The hub joins a servo horn to the inner race of a turntable bearing and to the disc that carries a robot arm. Datum: the race's lower face, z up.

- Race: bore 76.2, width 6.35, outside 80.6 mm. The hub centres it and supports it from below; the disc, on top, must clamp it.
- Horn: 24 mm across, 3 mm thick, its top face at z 0.1. It has four M3 threads on a 14 mm circle.
- Disc: M3 screws come down through it at 35.7 mm radius, at 30, 120, 210 and 300°. One for a cable clip comes at 70°.
- A fixed ring of 84.6 mm bore surrounds the hub's lower part. The hub must lift out through it.

It passes 2 N m of torque and 1.8 N m of tipping. Make 1,000 a year.

Everything here is round and must run true to one axis, so the hub is turned from 6061-T6 bar, then drilled and tapped in a jig.

The spigot is 76.18 mm, a push fit in the race. It is 6.2 mm high, 0.15 less than the race, so the disc bears on the race and clamps it. The flange below is 2 mm thick and 80.6 mm across: it supports the inner race only, and clears the fixed ring by 2 mm all round.

A 24.1 mm recess centres the horn. Above it a 2 mm web takes the horn screws, at 2 / 0.007 / 4 = 71 N each. Their heads lie in a 65 mm pocket that also saves weight.

The five M3 threads run 8.2 mm through the rim. The disc's screw circle leaves only 0.9 mm of metal outside them, and 0.5 mm at the top edge, where the spigot has its 0.4 mm lead: the hub's thinnest place. A 6.5 mm hole passes through the middle.

The part in FreeCAD (millimetres):

```python
"""Hub. z = 0 is the shoulder under the inner race."""

import math

import FreeCAD as App
import Part
from FreeCAD import Vector

SHEET = 2  # the servo's deck and the fixed ring; the hub's flange and web are as thick
CLEAR_M3 = 3.4
CUP_H = 9
PLATE_T = 3
PLATE_TOP = CUP_H + PLATE_T
TALL_POST, SHORT_POST = 52, 18
DECK_Z = PLATE_TOP + TALL_POST
SEAT_Z = DECK_Z + SHEET + SHORT_POST
SEAT_DEPTH = 1  # deeper than the race's corner radius
RACE_BORE = 76.2
RACE_Z = SEAT_Z + SHEET - SEAT_DEPTH
DISC_SCREW_R = 35.7
DISC_SCREW_TURN = 30
DISC_CLIP_ANGLE = 70
HUB_D, HUB_POCKET, HUB_RISE, HUB_LEAD = 80.6, 65, 6.2, 0.4
HUB_SPIGOT = RACE_BORE - 0.02  # a push fit: the top disc clamps the inner race
HORN_Z = 18.5  # the horn's face above the top of the servo's deck, before the float
HORN_D = 24
HORN_PCD = 14
HORN_FLOAT = 0.6  # the base's horn has no centre screw and slides on its spline, 2.7 deep: the bearing alone sets the height
HUB_PILOT, HUB_HORN_Z = HORN_D + 0.1, DECK_Z + SHEET + HORN_Z + HORN_FLOAT - RACE_Z
HORN_HOLES = [(HORN_PCD / 2, 0), (0, HORN_PCD / 2), (-HORN_PCD / 2, 0), (0, -HORN_PCD / 2)]
CENTRE_HOLE = 6.5


def around(radius, *angles):
    return [(radius * math.cos(math.radians(a)), radius * math.sin(math.radians(a))) for a in angles]


DISC_HOLES = around(DISC_SCREW_R, *range(DISC_SCREW_TURN, 360, 90))
DISC_CLIP_AT = around(DISC_SCREW_R, DISC_CLIP_ANGLE)[0]
HUB_HOLES = [*DISC_HOLES, DISC_CLIP_AT]


def hole(x, y, radius):
    return Part.makeCylinder(radius, HUB_RISE + SHEET + 2, Vector(x, y, -SHEET - 1))


horn_face, spigot, pilot, lead = HUB_HORN_Z, HUB_SPIGOT / 2, HUB_PILOT / 2, HUB_LEAD
section = [(CENTRE_HOLE / 2, horn_face), (pilot, horn_face), (pilot, -SHEET + lead), (pilot + lead, -SHEET), (HUB_D / 2, -SHEET), (HUB_D / 2, 0), (spigot, 0),
           (spigot, HUB_RISE - lead), (spigot - lead, HUB_RISE), (HUB_POCKET / 2, HUB_RISE), (HUB_POCKET / 2, horn_face + SHEET), (CENTRE_HOLE / 2, horn_face + SHEET)]
profile = Part.Face(Part.makePolygon([Vector(x, 0, z) for x, z in section + section[:1]]))
hub = profile.revolve(Vector(0, 0, 0), Vector(0, 0, 1), 360)
hub = hub.cut([hole(x, y, CLEAR_M3 / 2) for x, y in HORN_HOLES])
hub = hub.cut([hole(x, y, 3 / 2) for x, y in HUB_HOLES])

result = hub
Part.show(result)
```
